Each side of a wooden teaching claw needs a link from the driving slider to a crank, 40,000 pieces a year in all. The two pivot axes are parallel and 49 mm apart. At the slider, a 2.3 mm steel pin comes up from below and must be held fast in this link; a ring is then pushed on above, over grooves that start 3.65 mm from where the pin enters. At the crank, the link turns freely on a 3.5 mm journal that is 4.5 mm long under its head. The link lies level, 1.2 mm above the crank. It swings about 8° and passes on up to 31 N of push when a pupil presses as hard as possible. It is handled with wet fingers now and then.

The load is light, so the link can be 3 mm plywood, laser-cut. That thickness lets the ring cover the pin's grooves and leaves 1.5 mm of room on the journal, enough to lie level above the crank.

The two ends are different joints. The slider end has a 2.2 mm hole, 0.1 mm tight on the pin. The crank end has a 3.7 mm hole, 0.2 mm loose on the journal. The unequal holes also show the pupil which end is which.

The link is 8.5 mm wide with round ends, and bowed on a 43.5 mm radius. The bow stands 7.6 mm off the line between the holes, so the push bends it: 31 × 7.6 = 236 N·mm on 3 × 8.5² / 6 = 36 mm³, or 6.5 MPa. Direct compression adds about 1 MPa. Both are small for plywood, so the bow costs no extra width.

The model, in CadQuery:

```python
"""Curved link."""

import math

import cadquery as cq

PLY = 3
ELBOW_JOURNAL_D = 3.5
TAIL_D = 2.3
RUNNING_PLAY = 0.2
ELBOW_HOLE = ELBOW_JOURNAL_D + RUNNING_PLAY
TIGHT_HOLE = TAIL_D - 0.1
LINK_W = 8.5
CURVED_L = 49
CURVED_R = 43.5

half_w = LINK_W / 2
centre_drop = math.sqrt(CURVED_R**2 - (CURVED_L / 2) ** 2)
bow = CURVED_R - centre_drop  # height of the centreline at mid-length

# half the width, square to the centreline at its ends
dx = half_w * (CURVED_L / 2) / CURVED_R
dy = half_w * centre_drop / CURVED_R

link = (
    cq.Workplane("XY")
    .moveTo(-dx, dy)
    .threePointArc((CURVED_L / 2, bow + half_w), (CURVED_L + dx, dy))
    .threePointArc((CURVED_L + dy, -dx), (CURVED_L - dx, -dy))
    .threePointArc((CURVED_L / 2, bow - half_w), (dx, -dy))
    .threePointArc((-dy, -dx), (-dx, dy))
    .close()
    .extrude(PLY)
    .faces(">Z")
    .workplane(origin=(0, 0, PLY))
    .pushPoints([(0, 0)])
    .hole(TIGHT_HOLE)  # at the slider
    .pushPoints([(CURVED_L, 0)])
    .hole(ELBOW_HOLE)
)

result = link
```
